Two four-pole locking sockets have to be mounted on the wooden back of a subwoofer, on a plate that comes off from outside. Datum: the plate's middle, x right and y up as seen from outside.

The back has a pocket of 141 x 101, corners 6.5, 3 deep, and in it an opening of 90 x 50 with a foam seal round it. Pilot holes for countersunk screws 3.5 x 15, heads 7 across, lie at x = 0 and ±62, y = ±42. Nothing but the sockets may stand out from the back.

Each socket needs a 24 hole and has a flange 26 wide and 31 high. Its two M3 screws sit upper left and lower right, 19 apart across and 24 up. There is no reaching behind for nuts.

Plugs are rammed in and cables pulled with 200 N. Vans are damp. 300 a year.

Steel DC01, 3 thick, fills the pocket flush and gives the M3 screws six turns of thread, so no nuts are needed behind. If one socket takes the whole 200 N and only half the plate's width, less the socket's hole, helps, bending between the screw rows gives 200 x 84/4 divided by 46 x 3²/6, about 60 N/mm², well below yield.

The plate is 140 x 100 with corners of 6, which leaves 0.5 all round. The sockets sit 44 apart, so 18 stays free between their flanges for fingers on the plugs. All four M3 holes lie over the opening, clear of the wood. Six holes of 4 are countersunk to 7, so the screw heads sink flush.

A laser cuts the blank. The holes are countersunk and tapped in a jig, and tumbling takes off the burrs. Black powder coat keeps out rust, with the threads plugged while it is sprayed.

CAD program (CadQuery, mm):

```python
"""Connector plate. It bears on the back at z = 0."""

import cadquery as cq

PLATE_W, PLATE_H, PLATE_T, PLATE_R = 140, 100, 3, 6
SCREW_HEAD_D = 7
SCREW_GRID = (62, 84, 3, 2)  # pitches and counts, across and up
SCREW_HOLE_D = 4
SOCKET_D, SOCKET_PITCH = 24, 44
SOCKET_THREAD, SOCKET_FIXING_X, SOCKET_FIXING_Y = 3, 19, 24  # tapped M3, upper left and lower right
SOCKET_POINTS = [(s * SOCKET_PITCH / 2, 0) for s in (-1, 1)]
FIXING_POINTS = [(x - s * SOCKET_FIXING_X / 2, s * SOCKET_FIXING_Y / 2) for x, _ in SOCKET_POINTS for s in (-1, 1)]

plate = (
    cq.Workplane("XY")
    .box(PLATE_W, PLATE_H, PLATE_T, centered=(True, True, False))
    .edges("|Z")
    .fillet(PLATE_R)
    .faces(">Z")
    .workplane(origin=(0, 0, PLATE_T))
    .pushPoints(SOCKET_POINTS)
    .hole(SOCKET_D)
    .pushPoints(FIXING_POINTS)
    .hole(SOCKET_THREAD)
    .rarray(*SCREW_GRID)
    .cskHole(SCREW_HOLE_D, SCREW_HEAD_D, 90)
)

result = plate
```
